The back of a drone's camera head holds a circuit board that needs a rainproof cover (IP53).

All places are from the middle of the pitch axis, y pointing aft.

- The cover closes on a flat aluminium face at y 11.2, 44 x 58 mm with 14 mm corners.
- Two M2 x 8 sealing screws enter from behind at (x 16, z 14) and (x -14, z -18). The face has 4.2 mm holes there, with threads from y 9.8 forward.
- A soft foam ring, 2 mm thick and 1.8 mm wide, seals the joint just inside the edge. It wants about 30% of squeeze, however hard the screws are tightened.
- Board and plugs reach back to y 17.
- The head turns through 170° in a yoke whose crossbar is 45.5 mm from the pitch axis.
- It should be light, as it rides on a stabilised axis. 120 a year.

This cover is deep, so turning inside the yoke shapes it. At the full 58 mm height, a back at y 38 would reach √(38² + 29²) = 48 mm and hit the crossbar. So it narrows smoothly to 14 x 15 mm at y 38, where it reaches 39 mm. The board doesn't need this depth: a flat back at y 19 would clear the plugs, reach only √(19² + 29²) = 35 mm at full height, and make the cover about 5 g instead of 6 g. The depth costs over 1 g on the stabilised axis, but pays for it in balance. Lenses and bezel make the head nose-heavy about the pitch axis, and this cover's 6 g, centred near y 24, pull back 6 × 24 = 144 g mm. The flat cover's 5 g near y 17 would pull back only 5 × 17 = 85 g mm, and the missing 59 g mm would take a trim weight of 59 / 17 = 3.5 g inside its back. So the deep cover makes the lighter balanced head. Such a rounded shell prints easily in PA12 with a 1.2 mm wall, and needs no mould.

A lip 0.8 mm wide seats on the aluminium face. The screws' tubes end level with it, seat on the same face and stop the screws' travel. Inside the lip, a flange lies 1.4 mm back from the face. The 2 mm foam is therefore squeezed by 30%, whoever tightens the screws.

The screws run in tubes that are part of the shell, so the cavity stays closed round them. Their heads seat at y 14, which leaves the M2 x 8 screws 3.8 mm past the start of the thread. A 4 mm spigot on each tube enters the face's 4.2 mm hole and centres the cover.

CAD program (build123d, mm):

```python
"""Head dome."""

from build123d import *

BASE = (Align.CENTER, Align.CENTER, Align.MIN)
HANG = (Align.CENTER, Align.CENTER, Align.MAX)
M2_CLEAR = 2.4
M2_HEAD_ROOM = 4.4
HEAD_WALL = 1.2
HEAD_ROWS = [(13.5, 44, 58, 14), (21, 41.5, 53, 16), (28, 36, 43.5, 15.5), (34, 27, 30, 12), (38, 14, 15, 6.5)]
HEAD_BACK = 11.2
HEAD_PILLARS = [(16, 14), (-14, -18)]
DOME_SEAT = 14
DOME_SPIGOT = 4
DOME_LIP = 0.8
DOME_FLANGE = 2.8
DOME_GROOVE = 1.4


def head_outline(shrink=0):
    """The head seen from the front."""
    _, w, h, r = HEAD_ROWS[0]
    with BuildSketch() as outline:
        RectangleRounded(w - 2 * shrink, h - 2 * shrink, r - shrink)
    return outline.sketch


# Its lip seats on the housing, and its flange squeezes the gasket by 30%
back, rim = Plane.XZ.offset(-HEAD_BACK), HEAD_ROWS[0][0] - HEAD_BACK
with BuildPart() as room:
    for k, (y, w, h, r) in enumerate(HEAD_ROWS):
        with BuildSketch(Plane.XZ.offset(HEAD_WALL * k / (len(HEAD_ROWS) - 1) - y)):
            RectangleRounded(w - 2 * HEAD_WALL, h - 2 * HEAD_WALL, r - HEAD_WALL)
    loft()
    for shrink, depth in ((DOME_FLANGE, rim), (DOME_LIP, DOME_GROOVE)):
        with BuildSketch(back):
            add(head_outline(shrink))
        extrude(amount=-depth)
    with Locations(back), Locations(*HEAD_PILLARS):  # leaves the screws' tubes
        Cylinder(M2_HEAD_ROOM / 2 + 0.9, 30, align=HANG, mode=Mode.SUBTRACT)
with BuildPart() as dome:
    for y, w, h, r in HEAD_ROWS:
        with BuildSketch(Plane.XZ.offset(-y)):
            RectangleRounded(w, h, r)
    loft()
    with BuildSketch(back):
        add(head_outline())
    extrude(amount=-rim)
    add(room.part, mode=Mode.SUBTRACT)
    with Locations(back), Locations(*HEAD_PILLARS):
        Cylinder(DOME_SPIGOT / 2, 1, align=BASE)
        Cylinder(M2_CLEAR / 2 - 0.1, 10, mode=Mode.SUBTRACT)
        with Locations((0, 0, HEAD_BACK - DOME_SEAT)):
            Cylinder(M2_HEAD_ROOM / 2, 30, align=HANG, mode=Mode.SUBTRACT)

result = dome.part
```
